A flush valve's float chamber needs a floor that also guides the valve stem, stops its lift and carries the float's pivots. Measured from the foot of the surrounding skirt, the skirt's bore is 89 mm, with a groove 0.6 mm deep at 3 to 4 mm, whose lower flank slopes out to the bore at 2.2 mm, a step to push against at 12.1 mm, and, on the side of the stem's rib, a 3.5 mm index rib that reaches in to about 42 mm radius. The stem is 30 mm across, with a 3 mm wide rib out to 19 mm radius; its 51 mm disc must stop at 6.5 mm, with up to 30 N. The float's two 4 mm trunnions lie at 39.5 mm, 22 mm to the rib's side of the axis; they stick out 2.6 mm from ears 37.8 mm apart outside, and press down with about 5 N. The float rests at 20.5 mm on the far side. The chamber should drain over several seconds, and the part must come out by hand for descaling. Make 200,000 a year.

Two joints here work by flexing, the one to the skirt and the one to the float, so the material is PP, injection moulded between two plates with a side pin for each pivot eye.

Three barbed tongues, slit free from the rim, click into the skirt's groove and let go again by hand. The 30 N stop load goes up into the skirt's step and not through them.

The bush leaves the stem 0.4 mm of radial play. Round it hangs a ring of 22 mm inner radius, which meets the disc at 6.5 mm.

Each pillar is 3 mm thick and springs out 2.2 mm to admit a trunnion: 3 × 3 × 2.2 / (2 × 29.5²) is about 1.1% strain, which PP stands. The eyes are closed, since the float pulls up and the stem pushes down.

Two 6 mm holes drain the chamber, and the stem's play in the bush adds about 38 mm² to their 57 mm². The keyway adds about 12 mm² more, since the part of the rib that stands in it while the stem is held up reaches out only to 17 mm radius; the time they give together is to be tested.

CAD program (CadQuery, mm):

```python
"""Guide."""

from math import radians, tan
import cadquery as cq

WALL, THIN_WALL, RIB_T = 2, 1.5, 2.4
DRAFT, CORE_DRAFT = 1, 0.5  # degrees
FIT, PLAY, GUIDE_PLAY = 0.1, 0.25, 0.4  # clearances of fixed seats, running fits and guides
CATCH = 0.7
SEAT_Z = 30
BODY_Z = 56.5
TRUNNION_Z = 96
FULL_LIFT = 28
FLANGE_R = 46.5
BELL_R = 43.7
AXLE_D = 4
INDEX_W = 3.5
SKIRT_BORE = FLANGE_R - WALL
STEM_R = 15
SEAL_T = 3
GUIDE_Z = 3
GUIDE_H = 12
GUIDE_RING_R = 22
DRAIN_D = 6
DRAIN_R = 35.5
DRAINS = 2
TONGUE_W, TONGUE_TURN, TONGUES = 8, 60, 3
STEM_TOOTH_R = 19
TOOTH_W = 3
TRUNNION_X = 22
TRUNNION_L = 2.6
PILLAR_W = 8
PILLAR_H = 34
REST_X = -23
RING_GAP = 16.5
RING_BELOW = 19
EAR_Y = RING_GAP + RIB_T
PILLAR_Y = EAR_Y + GUIDE_PLAY


def lean(height, angle=DRAFT):
    """How far a drafted wall leans over this height."""
    return height * tan(radians(angle))


def mirrored(*points):
    """The points of a right half, followed by those of the left."""
    return [*points, *[(-u, v) for u, v in reversed(points)]]


def turned(*points):
    """Revolves an outline of (radius, height) about Z."""
    return cq.Workplane("XZ").polyline(points).close().revolve(360, (0, 0, 0), (0, 1, 0))


def pad(at, length, width, height):
    """A drafted block that stands on the point."""
    return cq.Workplane("XY", origin=at).rect(length, width).extrude(height, taper=CORE_DRAFT)


def guide_rim(z):
    """The guide's radius at this height in the skirt."""
    return SKIRT_BORE - 1.5 * FIT - lean(z)


# Floor of the float chamber: it guides and keys the stem, and its inner ring stops the full lift
rim, bore, under = guide_rim(GUIDE_Z), STEM_R + GUIDE_PLAY - 0.0, GUIDE_H - WALL
ring, stop, pivot = GUIDE_RING_R, SEAT_Z + SEAL_T + WALL + FULL_LIFT - BODY_Z, TRUNNION_Z - BODY_Z
guide = turned(
    (rim, GUIDE_Z), (guide_rim(GUIDE_H), GUIDE_H), (bore, GUIDE_H), (bore + FIT, under), (ring - FIT, under),
    (ring, stop), (ring + THIN_WALL, stop), (ring + THIN_WALL + FIT, under), (rim - THIN_WALL - FIT, under),
    (rim - THIN_WALL, GUIDE_Z),
)
guide = (
    guide.edges("%CIRCLE")
    .filter(lambda e: abs(e.Center().z - under) < 0.01 and e.radius() > STEM_TOOTH_R)
    .fillet(1)
)

# Small holes, with the stem's play, drain the chamber slowly, and so set the full flush
guide = (
    guide.faces(">Z").workplane(origin=(0, 0, 0))
    .polarArray(DRAIN_R, 90, 360, DRAINS)
    .hole(DRAIN_D)
)

# Keyways for the stem's key and the body's index rib
guide = guide.cut(pad((STEM_R, 0, 0), 2 * (STEM_TOOTH_R + 1 - STEM_R), TOOTH_W + 1, GUIDE_H))
guide = guide.cut(pad((rim, 0, 0), 2 * (rim - BELL_R + WALL + FIT), INDEX_W + PLAY, GUIDE_H))

# Barbed tongues, slit free from the rim
barb = turned(
    (rim - 1, GUIDE_Z), (rim + CATCH, GUIDE_Z), (rim + CATCH - FIT / 2, GUIDE_Z + 0.7), (rim - 0.4, 2 * GUIDE_Z + 0.5)
).intersect(pad((rim, 0, GUIDE_Z), 2 * WALL, TONGUE_W - 1, under))
for i in range(TONGUES):
    angle = TONGUE_TURN + i * 360 / TONGUES
    guide = guide.union(barb.rotate((0, 0, 0), (0, 0, 1), angle))
    for side in (1, -1):
        slit = pad((rim, side * (TONGUE_W + THIN_WALL) / 2, 0), 4 * WALL, THIN_WALL, under)
        guide = guide.cut(slit.rotate((0, 0, 0), (0, 0, 1), angle))

# Two pillars with lead-ins spring apart and take the ring float's trunnions in their eyes; a rib is its rest
for side in (1, -1):
    guide = guide.union(
        pad((TRUNNION_X, side * (PILLAR_Y + THIN_WALL), GUIDE_H), PILLAR_W, 2 * THIN_WALL, PILLAR_H)
    )
lead_in = mirrored((PILLAR_Y, pivot + AXLE_D / 2), (EAR_Y + TRUNNION_L, GUIDE_H + PILLAR_H))
guide = guide.cut(cq.Workplane("YZ").polyline(lead_in).close().extrude(rim, both=True))
guide = guide.cut(
    cq.Workplane("XZ", origin=(TRUNNION_X, 0, pivot)).circle((AXLE_D + PLAY) / 2).extrude(rim, both=True)
)
guide = guide.union(pad((REST_X, 0, GUIDE_H), PILLAR_W, WALL, pivot - RING_BELOW - GUIDE_H))

result = guide
```
